The dry electronics bay of an inspection drone has to breathe as it warms and cools, without taking in rain or spray. Design the vent that goes on the left as one faces the nose, outside the shell, in the corner between nose and front arm. The datum is the midpoint between two 6 mm holes, one 4 mm above it and one 4 mm below, which run fore and aft through the radius between nose and arm into the bay. Seen from above, the nose wall is bowed here to a radius of about 190 mm: it runs 7° off the fore-and-aft line at the corner and 16° off it 29 mm further forward. The arm's wall runs 47° off that line, the other way. Below the seam they lean in by 11° and 16°, and a 7 mm radius joins them. A self-adhesive membrane, 7.5 x 19 x 0.3 mm, does the filtering and must be shielded from direct spray. Keep within 35 mm ahead of the corner and 45 mm of height. There is no load but the airflow. 120 a year.

The back of this piece has to follow two leaning walls and the radius between them, while its inside holds a chamber. Printing in PA12 powder gives both without a tool. The back is cut to the shell's surface with a 0.15 mm gap for glue, so the bond also seals the chamber round the two holes.

Air enters through an upright slit, 3.5 x 16 mm, in a shallow dish in the front face. Behind it the passage narrows to a 3.5 x 13 mm window. The membrane sticks over that window from the chamber side, with 2 mm of land at its sides and 3 mm at its ends. About 6 mm of material stands between dish and membrane, so spray has to come straight down the slit to reach it. From straight ahead it would: slit and window overlap by 2.3 mm. So a bar, 10 mm wide, 26 mm high and 2 mm thick, stands 3 mm before the floor of the dish, on a 4 mm foot beyond each of the slit's ends. Even the most slanting line through slit and window meets the bar 1.3 mm inside its edge, so no spray flies straight to the membrane. Air enters round the bar's sides; the gap on the side away from the nose alone has about 44 mm², against the window's 45.5 mm². The chamber is 20 mm high and open at the back, which leaves room to place the membrane before the vent is glued on.

The model, in build123d:

```python
"""Left cheek vent. A scoop with a slit, in the corner between nose and arm; the dry bay breathes through a membrane behind it.

It is drawn in its place on the aircraft: the origin is on the ground under the aircraft's middle, x runs to the right as one faces the nose, y aft and z up. The brief's datum is at about (-91, -132, 367).
"""

from functools import cache
from math import atan2, copysign, cos, radians, sqrt, tan
from build123d import *

GLUE = 0.15
ARM_END = 470
SEAM_Z, DIHEDRAL = 409, 3.8
NOSE_Y, TAIL_Y, BODY_HALF = -250, 226, 97  # lengths fore and aft
BODY_PLAN = [(-54, NOSE_Y, 72), (54, NOSE_Y, 72), (BODY_HALF, -140, 200), (BODY_HALF, TAIL_Y, 32), (-BODY_HALF, TAIL_Y, 32), (-BODY_HALF, -140, 200)]
BODY_DRAFT = {1: 35, -1: 11}  # above and below the seam
WING_DRAFT = {1: 30, -1: 16}
WING_EDGE, ROOT_BLEND = {1: 14, -1: 6}, {1: 11, -1: 7}
BACK_EDGE = 14
BILGE_EDGE = 8
END_EDGE = 4
ARM_HALF, ARM_TAPER = 28, 0.042
WAIST_X, WAIST_R, NECK_END = 126, 70, 505
WING_TOP_Z, WING_TOP_SLOPE = 442, 0.02
WING_FLOOR_Z = 350
WING_BOTTOM = [(-20, WING_FLOOR_Z, 0), (104, WING_FLOOR_Z, 6), (117, 372, 40), (150, 386, 90), (420, 424, 0)]  # x, z, radius
CROWN_ROWS = [(-262, 420, 409), (-220, 446, 426), (-170, 462, 433), (-100, 469, 436), (0, 470, 437), (120, 466, 437), (190, 449, 430), (240, 431, 420)]  # y, crest, shoulder
CROWN_SHAPE = [(0, 1), (8, 0.93), (19, 0.71), (38, 0.43), (58, 0.26), (82, 0.11), (110, 0)]  # x, share of the crest's height
BELLY_Z, FRONT_BELLY_Z, BELLY_STEP = 294, 316, -106
BELLY_FLAT, BILGE_R = 52, 40
CHIN_TOP, CHIN_ANGLE = (0, -244, 385), 31
TAIL_FOOT, TAIL_ANGLE = (0, 152, BELLY_Z), 56
CHEEK, CHEEK_Y, SLIT = [(78, 354, 0), (96, 354, 6), (105, 366, 6), (98, 378, 12), (80, 391, 0)], -154, (87.5, 367, 3.5, 16)  # x, z, width, height
CHEEK_ROOM = (16, 22, 20)
CHEEK_PORT = (3.5, 6, 13)
MEMBRANE_AT = (88.7, -145)
BAR, BAR_GAP, BAR_FOOT = (10, 2, 26), 3, 4  # it keeps spray out of the slit: width, thickness, height; room behind it; height of each foot


def slope(angle):
    return tan(radians(angle))


def outline(corners, inset=0.0):
    """A closed wire through corners (x, y, radius), listed counter-clockwise, moved inward by inset."""
    points, arcs = [Vector(x, y) for x, y, _ in corners], []
    for k, point in enumerate(points):
        come, go = (point - points[k - 1]).normalized(), (points[(k + 1) % len(points)] - point).normalized()
        turn = atan2(come.cross(go).Z, come.dot(go))
        point += Vector(-come.Y - go.Y, come.X + go.X) * (inset / (1 + come.dot(go)))
        reach = max(corners[k][2] - inset * copysign(1, turn), 1) * tan(abs(turn) / 2) if corners[k][2] else 0
        arcs.append((point - come * reach, come, point + go * reach))
    edges = []
    for (start, way, end), following in zip(arcs, arcs[1:] + arcs[:1]):
        if (end - start).length > 1e-6:
            edges.append(Edge.make_tangent_arc(start, way, end))
        edges.append(Edge.make_line(end, following[0]))
    return Wire(edges)


def both_sides(half):
    """The corners of a symmetric outline from those of its right half, listed from bottom to top."""
    return [*half, *[(-x, y, r) for x, y, r in reversed(half)]]


def eased(rows, value):
    """The row at value, on curves that pass through the given rows and never overshoot them."""
    rows = sorted(rows)
    rates = [[(v - u) / (b[0] - a[0]) for u, v in zip(a, b)] for a, b in zip(rows, rows[1:])]
    slopes = [rates[0], *([2 * p * q / (p + q) if p * q > 0 else 0 for p, q in zip(a, b)] for a, b in zip(rates, rates[1:])), rates[-1]]
    k = min(max(sum(row[0] <= value for row in rows) - 1, 0), len(rows) - 2)
    step = rows[k + 1][0] - rows[k][0]
    t = min(max((value - rows[k][0]) / step, 0), 1)
    return [(1 + 2 * t) * (1 - t) ** 2 * a + t * (1 - t) ** 2 * step * p + t * t * (3 - 2 * t) * b + t * t * (t - 1) * step * q
            for a, b, p, q in zip(rows[k], rows[k + 1], slopes[k], slopes[k + 1])]


def spaced(first, last, count):
    return [first + (last - first) * k / (count - 1) for k in range(count)]


def above(plane, low=0.0, high=1500.0):
    """All that lies between two heights over a plane."""
    return Solid.make_box(3000, 3000, high - low, Plane(plane.from_local_coords((-1500, -1500, low)), plane.x_dir, plane.z_dir))


def one(shape):
    """The solid that a boolean leaves."""
    solids = shape.solids()
    return solids[0] if len(solids) == 1 else max(solids, key=lambda solid: solid.volume)


def prism(corners, plane, low, high, inset=0.0):
    return Solid.extrude(plane.offset(low) * Face(outline(corners, inset)), plane.z_dir * (high - low))


SEAM = Plane((0, 0, SEAM_Z), x_dir=(1, 0, slope(DIHEDRAL)), z_dir=(-slope(DIHEDRAL), 0, 1))  # of the right half
WING_TOP = Plane((0, 0, WING_TOP_Z), x_dir=(1, 0, WING_TOP_SLOPE), z_dir=(-WING_TOP_SLOPE, 0, 1))


def arm_edge(along, edge):
    """A point on the seam of the rear right arm, in the seam's plane: edge 1 faces the side bay, -1 the tail."""
    across = edge * (ARM_HALF + (ARM_END - along) * ARM_TAPER)
    return (along + across) / sqrt(2), (along - across) / sqrt(2)


def wing_plan():
    """Both arms of the right side and the waist between them."""
    (x0, y0), (x1, y1), root = arm_edge(0, 1), arm_edge(NECK_END, 1), arm_edge(60, -1)
    rear = [(WAIST_X, y0 + (y1 - y0) * (WAIST_X - x0) / (x1 - x0), WAIST_R), (x1, y1, 0), (*arm_edge(NECK_END, -1), 0), (*root, 0)]
    return [*[(x, -y, r) for x, y, r in reversed(rear)], *rear]


def flank(plan, side, depth, draft, wall=0.0, past=0.0):
    """The drafted body that rises (side 1) or hangs (side -1) from a plan on the seam."""
    return Solid.make_loft([Pos(0, 0, side * h) * (SEAM * outline(plan, wall / cos(radians(draft)) + h * slope(draft))) for h in (-past, depth)], ruled=True)


@cache
def wing(side, wall=0.0):
    """The arms of the right side, above or below the seam. With a wall: the room in them, which runs past the seam."""
    body = flank(wing_plan(), side, 33 if side > 0 else 68, WING_DRAFT[side], wall, past=wall > 0)
    if side > 0:
        body = one(body - above(WING_TOP, -wall))
    else:
        profile = Plane.XZ.offset(-450) * Face(outline([*WING_BOTTOM, (420, 480, 0), (-20, 480, 0)], wall))
        body = one(body & Solid.extrude(profile, (0, -900, 0)))
    lids = [f for f in body.faces() if f.geom_type != GeomType.BSPLINE and side * f.normal_at().Z > 0.55]
    walls = [f for f in body.faces() if f not in lids and f.center().X > 70 and f.center().X + abs(f.center().Y) < 660 and side * f.normal_at().Z > 0]
    return body.fillet(WING_EDGE[side] - max(wall, 0), [e for f in lids for e in f.edges() if any(e in w.edges() for w in walls)])


@cache
def crown(drop=0.0):
    """All that lies under the ridged back of the body."""
    sections = []
    for y in spaced(CROWN_ROWS[0][0], CROWN_ROWS[-1][0], 14):
        _, crest, shoulder = eased(CROWN_ROWS, y)
        right = [Vector(x, y, shoulder + (crest - shoulder) * share - drop) for x, share in CROWN_SHAPE]
        points = [*[Vector(-p.X, y, p.Z) for p in right[:0:-1]], *right]
        base = [points[-1], Vector(points[-1].X, y, 380), Vector(points[0].X, y, 380), points[0]]
        sections.append(Wire([Edge.make_spline(points, parameters=[p.X for p in points]), *Wire.make_polygon(base, close=False).edges()]))
    return Solid.make_loft(sections)


def belly(wall):
    """All that lies over the belly: a flat with round bilges."""
    corner = BELLY_FLAT + BILGE_R * slope(30)
    return prism(both_sides([(corner, BELLY_Z, BILGE_R), (corner + 160 / slope(60), BELLY_Z + 160, 0)]), Plane.XZ, -300, 300, wall)


def side_view(wall):
    """All that lies between the chin, which steps down to the belly behind the gimbal, and the tail."""
    chin = lambda z: (CHIN_TOP[1] + (CHIN_TOP[2] - z) / slope(CHIN_ANGLE), z)
    tail = lambda z: (TAIL_FOOT[1] + (z - BELLY_Z) / slope(TAIL_ANGLE), z)
    low, high = BELLY_Z - 10, SEAM_Z + 30
    return prism([(*chin(high), 0), (*chin(FRONT_BELLY_Z), 7), (BELLY_STEP, FRONT_BELLY_Z, 3), (BELLY_STEP + FRONT_BELLY_Z - low, low, 0), (*tail(low), 0), (*tail(high), 0)], Plane.YZ, -200, 200, wall)


def blended(shape, radius, first, second):
    """The shape with the edges rounded in which the faces of two bodies meet."""
    shells = first.shell(), second.shell()
    return shape.fillet(radius, [edge for edge in shape.edges() if (edge @ 0.5).X > 0 and abs(SEAM.to_local_coords(edge @ 0.5).Z) > 1 and all(shell.distance_to(edge @ 0.5) < 1e-3 for shell in shells)])


@cache
def fuselage(side, wall=0.0):
    """The body above or below the seam, to just past the middle."""
    body = one(flank(BODY_PLAN, side, 66 if side > 0 else 126, BODY_DRAFT[side], wall, past=wall > 0) & above(Plane.YZ, -1))
    for limit, radius in [(crown(1.06 * wall), BACK_EDGE)] if side > 0 else [(belly(wall), BILGE_EDGE), (side_view(wall), END_EDGE)]:
        body = blended(one(body & limit), radius - wall, body, limit)
    return body


@cache
def hull(side, wall=0.0):
    """Body and arms blended into one, right half."""
    body, arms = fuselage(side, wall), wing(side, wall)
    return blended(one(one(body + arms) & above(Plane.YZ)), ROOT_BLEND[side] + wall, body, arms)


side = -1

x, z, width, height = SLIT
with BuildPart() as part:
    add(prism(CHEEK, Plane.XZ, 126, -CHEEK_Y))
    with Locations((x + 3, CHEEK_Y - 26, z)):
        Sphere(29, mode=Mode.SUBTRACT)
    with BuildSketch(Plane.XZ.offset(1.5 - MEMBRANE_AT[1])):
        with Locations((x, z)):
            SlotOverall(height, width, rotation=90)
    extrude(amount=20, mode=Mode.SUBTRACT)
    front, back, end, foot = CHEEK_Y - BAR[1], CHEEK_Y + BAR_GAP, BAR[2] / 2, BAR[2] / 2 - BAR_FOOT
    bar = [(front, z - end, 0), (back, z - end, 0), (back, z - foot, 0), (CHEEK_Y, z - foot, 0), (CHEEK_Y, z + foot, 0), (back, z + foot, 0), (back, z + end, 0), (front, z + end, 0)]
    add(prism(bar, Plane.YZ, x - BAR[0] / 2, x + BAR[0] / 2))  # its feet stand in the dish
    with Locations((*MEMBRANE_AT, z)):
        Box(*CHEEK_PORT, mode=Mode.SUBTRACT)
    with Locations((x - 1.5, MEMBRANE_AT[1] + CHEEK_ROOM[1] / 2, z)):
        Box(*CHEEK_ROOM, mode=Mode.SUBTRACT)
    add(hull(-1, -GLUE), mode=Mode.SUBTRACT)
    if side < 0:
        mirror(about=Plane.YZ, mode=Mode.REPLACE)

result = part.part
```
